Four points of a robot's eyebrows slide up and down the forehead on small saddles and need a rail each, so four a year. The saddle is 3 mm high, has a slot 0.7 mm wide, and runs with the rail's centre 1 mm in front of a printed shell 2.5 mm thick; it needs at least 27 mm of travel. Its pull line passes the shell through two ceramic eyelets, 2.5 mm in diameter and 30 mm apart, one above the other on the rail's line. Visitors may tug the brow with about 1 N, and the rail must spring back. It should hardly show.

A thin wire staple needs no bracket. The brow is 10 mm thick and covers only that much of its height; the other 25 mm stay in view, but as a line so thin that it hardly shows. The wire is 0.5 mm, which gives the saddle's slot 0.1 mm of play on each side.

The legs can't share the eyelets, so they enter the shell 2.6 mm beyond each: 30 + 5.2 = 35.2 mm between their centres. With bends of 0.75 mm radius at both ends, the saddle has room for 30.7 mm, more than the 27 mm over which lines through the eyelets can pull it. The legs are 3.5 mm long: 1 mm to the shell and 2.5 mm through it, ending flush inside, where they are bonded.

A 1 N tug at mid-length bends the wire to about 1 x 35.2 / 8 / 0.0123 = 360 MPa. Soft stainless wire would stay bent; hard-drawn 301 springs back. Two bends in a small jig make the part.

The part in build123d (millimetres):

```python
"""Long brow guide."""

from build123d import *

FACE_Y = -18
FACE_T = 2.5
BROW_TOP_HOLE = 62
BROW_LOW_HOLES = (32, 39, 39, 32)
BROW_WIRE_Y = -19
GUIDE_D = 0.5
GUIDE_BEND = 0.75
GUIDE_BEYOND = 2.6


def guide_length(low):
    """Between the centres of a guide's legs."""
    return BROW_TOP_HOLE - low + 2 * GUIDE_BEYOND


low = min(BROW_LOW_HOLES)

leg = FACE_Y + FACE_T - BROW_WIRE_Y
with BuildPart() as guide:
    with BuildLine() as path:
        FilletPolyline((0, leg, 0), (0, 0, 0), (0, 0, -guide_length(low)), (0, leg, -guide_length(low)), radius=GUIDE_BEND)
    with BuildSketch(Plane(path.line @ 0, z_dir=path.line % 0)):
        Circle(GUIDE_D / 2)
    sweep()

result = guide.part
```
